The lid of a pool robot is held shut by a rocking push button with a hook. Design the piece that carries this button under the lid.

From the midplane (x), midway between the axles (y, forward negative) and 96 mm below them (z):

- The lid offers two bosses at (±37, -131), faces at z = 206, for 3.5 x 13 screws from below.
- The button rocks on a 3 x 12 grooved pin of A4 stainless steel, with ridges at one end, along x at y = -143.5, z = 211. Its hook is 4 wide and hangs down through the bracket, with its rear face at y = -141.5 when shut. It swings forward by 9 degrees to release, and both ends of that swing need a stop.
- A spring 6 wide and 15 long stands at (0, -130) from z = 206 and pushes the button up with 4 to 6 N. The button's underside there is at z = 216.
- The deck lies at z = 190.

If the robot is turned over, the full canister loads the hook with about 13 N. Always wet, chlorinated. 8,000 yearly.

Loads are small, but the pin needs a firm seat and the part is always wet. Acetal is stiff, takes up little water and holds a pressed pin, and one moulding can do every job here.

A 3 mm plate lies against the lid's bosses and tapers toward the pin. Two cheeks, 3.8 mm thick, stand 4.4 mm apart, so the 4 mm hook has 0.2 mm to each side. Their bore is 0.08 mm under the pin's size, which grips it; the ridges at the pin's end still lock it when the acetal has relaxed.

The plate has a slot for the hook, open to the front where the hook swings. The slot's rear end, at y = -141.5, is the stop in the shut position. A cup of 10 mm outside diameter keeps the spring upright. Its rim ends at z = 213.2 and catches the button after 9 degrees, before the spring is fully compressed. A side pin in the mould forms the bore through both cheeks.

The part in CadQuery (millimetres):

```python
"""Latch bracket."""

import math
import cadquery as cq

DRAFT, LEAST = 1, 0.6  # usual draft, and that of the cheeks
PRESS = 0.08
CLEAR_S = 3.9
LATCH_BOSS = (37, -131, 206)
LATCH_Y = -143.5
LATCH_Z = 211
LATCH_PIN = 3
LATCH_W = 4
SPRING_Y = -130
SPRING_D = 6
SPRING_SEAT = 206


def tan(degrees):
    return math.tan(math.radians(degrees))


x, y, top = LATCH_BOSS
outline = (
    cq.Sketch()
    .polygon([
        (-10, LATCH_Y - 5), (10, LATCH_Y - 5), (x + 6, y - 5), (x + 6, y + 7),
        (-x - 6, y + 7), (-x - 6, y - 5), (-10, LATCH_Y - 5),
    ])
    .vertices("<X or >X").fillet(4)
    .reset()
    .vertices("<Y").fillet(2)
    .reset()
)
bracket = cq.Workplane("XY", origin=(0, 0, top - 3)).placeSketch(outline).extrude(3, taper=DRAFT)

# cheeks
inner, outer = LATCH_W / 2 + 0.2, 6
middle = (inner + outer) / 2
cheeks = (
    cq.Workplane("XY", origin=(0, 0, top - 1))
    .pushPoints([(middle, LATCH_Y), (-middle, LATCH_Y)])
    .rect(outer - inner, 9)
    .extrude(LATCH_Z + 3.6 - (top - 1), taper=LEAST)
)

# spring cup, and the stop of the button
cup = (
    cq.Workplane("XY", origin=(0, SPRING_Y, top - 1))
    .circle((SPRING_D + 4) / 2)
    .extrude(LATCH_Z + 2.2 - (top - 1), taper=DRAFT)
)
depth = 220 - SPRING_SEAT
mouth = (SPRING_D + 0.8) / 2
spring = cq.Workplane(
    obj=cq.Solid.makeCone(mouth - depth * tan(DRAFT), mouth, depth, cq.Vector(0, SPRING_Y, SPRING_SEAT))
)

slot = (
    cq.Workplane("XY")
    .box(LATCH_W + 0.4, LATCH_Y + 2 + 160, top - 190, centered=(True, False, False))
    .translate((0, -160, 190))
)
pin = (
    cq.Workplane("YZ")
    .center(LATCH_Y, LATCH_Z)
    .circle((LATCH_PIN - PRESS) / 2)
    .extrude(7, both=True)
)

bracket = bracket.union(cheeks).union(cup).cut(spring).cut(slot)
bracket = (
    bracket.copyWorkplane(cq.Workplane("XY", origin=(0, 0, top)))
    .pushPoints([(x, y), (-x, y)])
    .hole(CLEAR_S)
    .cut(pin)
)

result = bracket
```
